A drone's pod ends in a tapering cone with a pusher motor behind it. This piece carries the cone's shape on over the motor's mounting screws. Measure from the thrust line at the firewall's rear face, in mm.

- The cone's shell ends 3 ahead of the datum. There it is 77 wide and reaches 39 above and 37 below the thrust line, with its sides closing by about 1 in 3.
- The firewall is 3 thick and its edge lies 1.8 inside the cone's outer surface.
- Two M2 threads in the firewall are free for this piece, 25.3 to each side and 11 below the thrust line.
- Four screw heads, 3 high, must be covered: at 25 to each side and 16 up, and at 22 to each side and 20 down.
- The motor's spinning bell is 50 across. The propeller begins 50 aft.
- Cooling air must get out round the bell.
- It must come off for service. We need 100 a year.

The shape is a short double-curved ring with lugs inside it. At 100 a year I sinter it in PA12 and paint it, which avoids a mould.

The outside continues the cone and starts 0.4 mm behind the shell's edge, so paint and tolerances don't jam it. The wall is 1.5 mm. The front edge slips over the firewall, which centres it. It ends 22 mm aft of the firewall's face: far enough to cover the screw heads, and well short of the propeller.

Two ears, 2 mm thick, lie flat on the firewall at the M2 threads. They are cut back to a radius of 25.3 mm round the thrust line, so they stay outside the bell. The rear end is left open. Cooling air leaves through the gap round the bell, and a screwdriver reaches both screws through the same gap.

CAD program (build123d, mm):

```python
"""Motor cowl. The cone's last length. It comes off to bare the firewall's screws.

x points ahead, y left and z up. The thrust line meets the firewall's rear face at x = -318, y = 0, z = 208.
"""

import math
from bisect import bisect
from build123d import *

BOND = 0.15  # glue line
SEAM = 0.4  # gap behind the shell's edge
FIT = 0.3
CLEAR = {2: 2.4, 3: 3.4, 4: 4.5, 5: 5.5}  # clearance holes by screw size
DRAFT = 3  # of the pod's sides from the seam
POD_WALL, POD_MID = 1.5, 197
POD = [(-340, 30, 239, 179, 2.2, 2.1), (-300, 43, 251, 166, 2.3, 2.4), (-250, 56, 264, 153, 2.5, 2.8),
       (-190, 69, 280, 143, 2.6, 3.2), (-130, 79, 296, 138, 2.9, 3.6), (-60, 84, 306, 138, 3.1, 3.7),
       (60, 86, 312, 138, 3.2, 3.7), (150, 87, 314, 138, 3.1, 3.7), (240, 86, 314, 138, 3, 3.6),
       (320, 83, 309, 139, 2.9, 3.4), (400, 73, 292, 145, 2.7, 3), (460, 56, 266, 156, 2.4, 2.6),
       (510, 33, 232, 172, 2.2, 2.2), (536, 14, 211, 183, 2, 2)]
PUSH_MOTOR = 50, 50, 48, 41, 20, 30, 4, 8, 16, 5
THRUST_Z, FIREWALL_X, FIREWALL = 208, -318, 3
CONE_X = FIREWALL_X + FIREWALL
COWL_SCREW_Y, COWL_EAR = 25.3, 2  # reached through the gap round the bell


def tan(degrees):
    return math.tan(math.radians(degrees))


def steps(a, b, count):
    return [a + (b - a) * k / count for k in range(count + 1)]


def table(rows, x):
    """The rows' values at x, on smooth curves that never overshoot them."""
    k = min(max(bisect([row[0] for row in rows], x) - 1, 0), len(rows) - 2)
    step = rows[k + 1][0] - rows[k][0]
    t, values = (x - rows[k][0]) / step, []
    for i in range(1, len(rows[0])):
        before, rate, after = ((rows[j + 1][i] - rows[j][i]) / (rows[j + 1][0] - rows[j][0])
                               for j in (max(k - 1, 0), k, min(k + 1, len(rows) - 2)))
        p, q = (2 * rate * other / (rate + other) if rate * other > 0 else 0 for other in (before, after))
        values.append(rows[k][i] + step * t * (p + t * (3 * rate - 2 * p - q + t * (p + q - 2 * rate))))
    return values


def slopes(rows, x):
    return [(b - a) * 5 for a, b in zip(table(rows, x - 0.1), table(rows, x + 0.1))]


def curve(points, tangents=None):
    return Edge.make_spline([Vector(p) for p in points], tangents, parameters=list(range(len(points))), scale=False)


def hull_size(rows, x, inset):
    """A section so far inside the skin; it grows fuller, which keeps the wall even at the corners."""
    half, top, belly, *fullness = table(rows, x)
    a, b, c = (inset * math.hypot(1, s) for s in slopes(rows, x)[:3])
    return half - a, top - b, belly + c, *(n + 0.42 * n * (n - 2) * inset / half for n in fullness)


def hull_arch(rows, mid, x, side, inset, short=0.0):
    """The upper (side 1) or lower (-1) half of the pod's section, from left to right."""
    half, top, belly, above, below = hull_size(rows, x, inset)
    high, n = (top - mid, above) if side > 0 else (belly - mid, below)
    lean, points = abs(high) * tan(DRAFT), []
    for c, s in ((math.cos(a), abs(math.sin(a))) for a in steps(0, math.pi, 20)):
        r = (abs(c) ** n + s ** n) ** (1 / n)
        points.append((x, (half - lean * s / r) * c / r, mid + side * max(abs(high) * s / r, short)))
    return curve(points, [Vector(0, -lean, way * high) * (math.pi / 20) for way in (1, -1)])


def hull_ring(rows, mid, x, inset):
    return Wire([hull_arch(rows, mid, x, side, inset) for side in (1, -1)])


def hull_part(rows, mid, start, end, inset):
    """A solid length of the pod's shape, so far inside its skin."""
    return Solid.make_loft([hull_ring(rows, mid, x, inset) for x in steps(start, end, max(4, round((end - start) / 20)))])


def pod_part(start, end, inset=POD_WALL + BOND):
    return hull_part(POD, POD_MID, start, end, inset)


rear, front = POD[0][0], CONE_X - SEAM
with BuildPart() as ears:
    with BuildSketch(Plane.YZ.offset(FIREWALL_X)):
        with Locations((COWL_SCREW_Y + 5, POD_MID), (-COWL_SCREW_Y - 5, POD_MID)):
            SlotOverall(17, 7)
        with Locations((COWL_SCREW_Y, POD_MID), (-COWL_SCREW_Y, POD_MID)):
            Circle(CLEAR[2] / 2, mode=Mode.SUBTRACT)
        with Locations((0, THRUST_Z)):
            Circle(PUSH_MOTOR[0] / 2 + FIT, mode=Mode.SUBTRACT)
    extrude(amount=-COWL_EAR)
    add(pod_part(rear, front, POD_WALL / 2), mode=Mode.INTERSECT)
with BuildPart() as cowl:
    add(pod_part(rear, front, 0))
    add(pod_part(rear - 1, front + 1, POD_WALL), mode=Mode.SUBTRACT)
    add(ears.part)

result = cowl.part
```
